- Origin: the point where the axes of two small bevel gears cross, at the root of a prosthetic digit. One axis points down, the other ahead.
- Gears: 6.2 mm across. They reach 4.5 mm down and 4.5 mm ahead, and run in grease.
- Wanted: a guard that keeps the grease in and fingers out.
- It sits on a metal bracket 10 mm wide. The bracket's top is 3.6 mm below the origin and reaches 4.5 mm behind it; a wall stands 4.5 mm ahead.
- Metal cheeks pass on both sides, 5.55 mm from the middle.
- If the power fails, a screwdriver must reach a slot in the lower gear's 2 mm shaft from above. The shaft ends 2.1 mm below the origin.
- No load but a touch. It comes off for service. 200 a year.

A light cap with thin walls is enough, so I print it in translucent resin and leave it matt. No mould is needed.

It is a box with 0.8 mm walls, open below and ahead, where the bracket closes it. The lower front corner of each side wall is square and fills the corner between the bracket's top and the wall ahead. Cut off by 1.6 mm both ways, it would leave a triangle on each side through which grease could creep out. At 10 mm wide it is flush with the bracket and passes the cheeks with 0.55 mm each side. Inside it leaves the gears 0.6 mm behind, 1.0 mm above and 1.1 mm at the sides.

The top stands 4.9 mm above the origin, and its rear corner is rounded by 6 mm. A 2.6 mm hole in the top lies in line with the shaft and guides a narrow blade to the slot.

It carries nothing, so soft silicone holds it on the bracket and peels off for service.

CAD program (OpenSCAD, mm):

```openscad
/*
Gear hood. Keeps the grease on the bevel gears and fingers off them.

X points ahead and Y up. The gears' axes cross at X -7.5, Y 11, Z 0, not at the program's origin.
*/

$fn = 96;

WORM_SHOULDER = 3.5;
RELEASE_HOLE = 2.6;
BEARING_L = 3;
BEARING_END = WORM_SHOULDER + BEARING_L;
MITRE_BACK = 4.5;
APEX = BEARING_END + MITRE_BACK;  // height of the gears' crossing point above the program's origin
CASE_TOP = 7.4;
CASE_HALF = 4.5;
MOTOR_FACE = 6.7;
MOTOR_WALL = 2.2;
SECTOR_CENTRES = 7.5;
BRACKET_HALF = 5;
HEAD_BACK = MOTOR_FACE - MOTOR_WALL - SECTOR_CENTRES;
HOOD_WALL = 0.8;
HOOD_TOP = 15.9;
HOOD_ROUND = 6;

back = -SECTOR_CENTRES - CASE_HALF;
eps = 0.01;

// Side profile, set in by wall; over extends it past the open bottom and front.
module side(wall = 0, over = 0) {
    r = HOOD_ROUND - wall;
    steps = $fn / 4;
    polygon(concat(
        [[back + wall, CASE_TOP - over]],
        [for (i = [0 : steps])
            let (a = 180 - 90 * i / steps)
            [back + HOOD_ROUND + r * cos(a), HOOD_TOP - HOOD_ROUND + r * sin(a)]],
        [[HEAD_BACK + over, HOOD_TOP - wall],
         [HEAD_BACK + over, CASE_TOP - over]]
    ));
}

difference() {
    linear_extrude(height = 2 * BRACKET_HALF, center = true)
        side();
    linear_extrude(height = 2 * (BRACKET_HALF - HOOD_WALL), center = true)
        side(HOOD_WALL, eps);
    translate([-SECTOR_CENTRES, APEX, 0])
        rotate([-90, 0, 0])
            cylinder(d = RELEASE_HOLE, h = HOOD_TOP);
}
```
